Inside a robot's base, the cable bundle must be held exactly on the robot's vertical axis, so that it twists evenly above that point. This part reaches from the rear connector plate to the bundle's clip.

Datum: the connector plate's inside face, at the height of the clip's screw.

- The vertical axis is 116 mm in front of that face.
- The clip takes one M6 screw. The bundle's centre lies 25 mm beside the screw and 17 mm off the clip's seat.
- The connector plate is 4 mm mild steel. Between two openings, a strip from 4.5 mm below the datum to 17.5 mm above it is free for attachment.
- The clip is closed from one side only; nobody can hold a nut behind it.
- Pull on the bundle: up to 100 N in any direction.
- Dry and enclosed.
- Needed: 400 a year.

The clip's screw has to sit 116 − 25 = 91 mm from the plate. A flat bracket standing edge-on to the plate gets there without a bend, and S235 welds straight to the mild steel.

At the plate it is 16 mm high, from 2 mm below the datum to 14 mm above, which leaves at least 2.5 mm to either opening. Farther in, the lower edge drops to −12 mm so that there is metal all round the screw. The bracket ends 12 mm past it.

The thickness is 8 mm, so that the M6 thread can be cut in the bracket itself and no nut is needed. A sideways pull of 100 N on the bundle bends the root at 100 × 116 / (16 × 8² / 6) = 68 MPa, well within S235. Laser cutting gives the whole outline, and only the thread remains to be made.

The part in CadQuery (millimetres):

```python
"""Harness stay, drawn lying flat: x runs inward from the connector plate's inside face, y is up from the height of the clip's screw, and the clip seats on the face at z = 8."""

import cadquery as cq

STAY_L, STAY_T = 103, 8
points = [(0, -2), (STAY_L - 28, -12), (STAY_L, -12), (STAY_L, 14), (0, 14)]

result = (
    cq.Workplane("XY")
    .polyline(points)
    .close()
    .extrude(STAY_T)
    .edges(cq.selectors.NearestToPointSelector((STAY_L - 28, -12, STAY_T / 2)))
    .fillet(10)
    .edges("|Z and >X")
    .fillet(5)
    .faces(">Z")
    .workplane(origin=(STAY_L - 12, 0, STAY_T))
    .hole(6)
)
```
